Concrete is pumped up the column of a printer through a rigid line. This is the line's lower straight length.

- Ends: weld-on DN80 collars for an 88.9 mm pipe, one at each end. The collars' faces are 2,525 mm apart and flush with the pipe's ends.
- Two clamps for 89 mm pipe hold it to the column, 139 and 1,652 mm above its lower end.
- Pressure up to 30 bar, pulsing with the pump.
- The mix has sharp sand and stones up to 10 mm, and wears the bore.
- It is flushed with water every day and stands outdoors.
- One person should be able to hold it while another closes the couplings.
- 20 a year.

Outside diameter and length are given, so the wall is what I choose. Pressure asks for little: with 4 mm, 3 MPa x 88.9 / (2 x 4) is 33 MPa. The rest is for wear. When half the wall is gone the stress is still only 67 MPa, against a yield of 355 for S355.

A thicker wall would last longer, but it narrows the bore and adds weight. At 4 mm the bore is 80.9 mm, eight stones wide, and the pipe weighs 21 kg, which one person can hold upright against the clamps.

It is stock DN80 pipe, sawn square to 2,525 mm. The collars are welded on and the outside is painted afterwards. The bore stays bare, as the concrete would scour off any coating. A worn pipe is replaced as a whole by opening its couplings and clamps.

The model, in CadQuery:

```python
"""Lower riser."""

import cadquery as cq

PIPE_D = 88.9
PIPE_T = 4
PIPE_Z = (1260, 3785, 4540)

d = PIPE_D
wall = PIPE_T
length = PIPE_Z[1] - PIPE_Z[0]

result = cq.Workplane("XY").circle(d / 2).circle(d / 2 - wall).extrude(length)
```
